The folding handle of a portable microplate rack needs a pivot at each end that holds it to its lug yet lets it drop under its own weight. Measured inward from the lug's inner face, the handle's stainless leg lies between 0.5 and 3.5 mm and has a 5.3 mm hole, and an M3 countersunk screw through the lug ends 4 mm past that face on the pivot axis. A full rack puts 32.5 N on each pivot, half of 65 N; the joint gets ethanol but no grease, and 800 are required annually.

A screw tightened directly on the handle would clamp it. This bush takes the clamping instead: its end seats against the lug, and its 5 mm shank leaves 4 mm between lug and rim for the 3 mm leg. The screw can be fully tight while the handle keeps 1 mm of end play.

Phosphor bronze runs dry against stainless steel without seizing, and the pressure is low: 32.5 N / (5 × 3 mm) = 2.2 MPa. It also stands ethanol.

The 9 mm rim overlaps the handle's 5.3 mm hole by almost 2 mm all round, so the leg can't slip off inward. It is 1.5 mm thick.

The M3 thread runs right through the 5.5 mm length and takes 4 mm of screw, with 1 mm of bronze round it in the shank. All surfaces are round about one axis, so the part is turned and tapped in one chucking.

CAD program (FreeCAD, mm):

```python
"""Handle bush: z runs from the rim's free face toward the lug, whose inner face is at z = 5.5."""

import FreeCAD as App
import Part
from FreeCAD import Vector

BUSH_D = 5
BUSH_L = 5.5
BUSH_RIM = (9, 1.5)


def cylinder(d, start, end):
    """A cylinder on the Z axis, between two heights."""
    return Part.makeCylinder(d / 2, end - start, Vector(0, 0, start))


def stepped(*steps, bore=None):
    """A round part from (diameter, from, to) steps."""
    first, *others = [cylinder(*step) for step in steps]
    part = first.multiFuse(others) if others else first
    if bore:
        part = part.cut(cylinder(*bore))
    return part.removeSplitter()


result = stepped((BUSH_D, 0, BUSH_L), (BUSH_RIM[0], 0, BUSH_RIM[1]), bore=(3, 0, BUSH_L))
Part.show(result)
```
